On the undriven side of a robot's nodding head, this hub joins the moving frame to a bearing and holds a rod magnet for the angle sensor. Along the tilt axis, measured outward from the head's centre, the 8 x 16 x 5 bearing (inner ring 10.6 across) lies from 47 to 52 mm, the magnet, 6 x 10, from 41 to 51, and the frame's outer face at 63, with a 12.9 mm hole and three 2.9 mm tapping screws on a 19 circle. The bearing takes about 18 N across the axis and 10 N along it, the head tilts 10 degrees each way, and 20 hubs are needed a year.

Magnet and bearing share the same place on the axis, so the journal must be a thin sleeve: 7.98 mm outside, 6.03 inside, a wall just under 1 mm. Its load is small: 18 N x 2.5 mm at the shoulder bends it with about 1.3 MPa. The material is chosen for the magnet. Plain steel round half its length would draw the field away from the sensor; stainless 303 is practically non-magnetic and turns well.

The journal is 5.5 mm long. It ends in a 10.3 mm shoulder that touches only the bearing's inner ring, then widens to a 12.5 mm body that passes the frame's hole. A flange, 26 x 3 mm, lies on the frame's outer face with three 3.2 mm holes, so the hub goes in from outside.

Journal, shoulder and bore are cut in one chucking, which keeps the magnet true to the axis. The bore runs right through; the magnet is bonded in it.

The part in FreeCAD (millimetres):

```python
"""Tilt hub. The idle side's hub, which holds the sensor's magnet; z runs outward from its inner end."""

import math
import FreeCAD as App
import Part
from FreeCAD import Vector

CLEAR = {2: 2.4, 2.9: 3.2, 3: 3.4, 4: 4.5, 5: 5.5, 8: 8.5}
SLIP = 0.03
THIN_LEAD = 0.3
MOTOR_SHAFT = 6
TILT_BEARING = (8, 10.6, 16, 5)
JOURNAL_PLAY = 0.02
YOKE_Y = 52
TILT_HUB_Y, TILT_HUB_D, TILT_FLANGE, TILT_HUB_PCD = 46.5, 12.5, (26, 3), 19
CHEEK_Y = 56
CHEEK_PAD = 7


def polar(radius, degrees):
    return radius * math.cos(math.radians(degrees)), radius * math.sin(math.radians(degrees))


def turned(profile):
    """A round body from its (radius, z) corners."""
    points = [Vector(r, 0, z) for r, z in profile]
    face = Part.Face(Part.makePolygon(points + points[:1]))
    return face.revolve(Vector(0, 0, 0), Vector(0, 0, 1), 360)


def circle_of(diameter, count, start=0):
    return [polar(diameter / 2, start + k * 360 / count) for k in range(count)]


TILT_FLANGE_Y = CHEEK_Y + CHEEK_PAD
HUB_SCREWS = circle_of(TILT_HUB_PCD, 3, 90)

bore, journal, body, flange = (MOTOR_SHAFT + SLIP) / 2, (TILT_BEARING[0] - JOURNAL_PLAY) / 2, TILT_HUB_D / 2, TILT_FLANGE[0] / 2
shoulder, face = YOKE_Y - TILT_HUB_Y, TILT_FLANGE_Y - TILT_HUB_Y
hub = turned([(bore, THIN_LEAD), (bore + THIN_LEAD, 0), (journal - THIN_LEAD, 0), (journal, THIN_LEAD), (journal, shoulder), (TILT_BEARING[1] / 2 - 0.15, shoulder),
              (body, shoulder + THIN_LEAD), (body, face), (flange, face), (flange, face + TILT_FLANGE[1]), (bore, face + TILT_FLANGE[1])])
for x, y in HUB_SCREWS:
    hub = hub.cut(Part.makeCylinder(CLEAR[2.9] / 2, TILT_FLANGE[1], Vector(x, y, face)))

result = hub
Part.show(result)
```
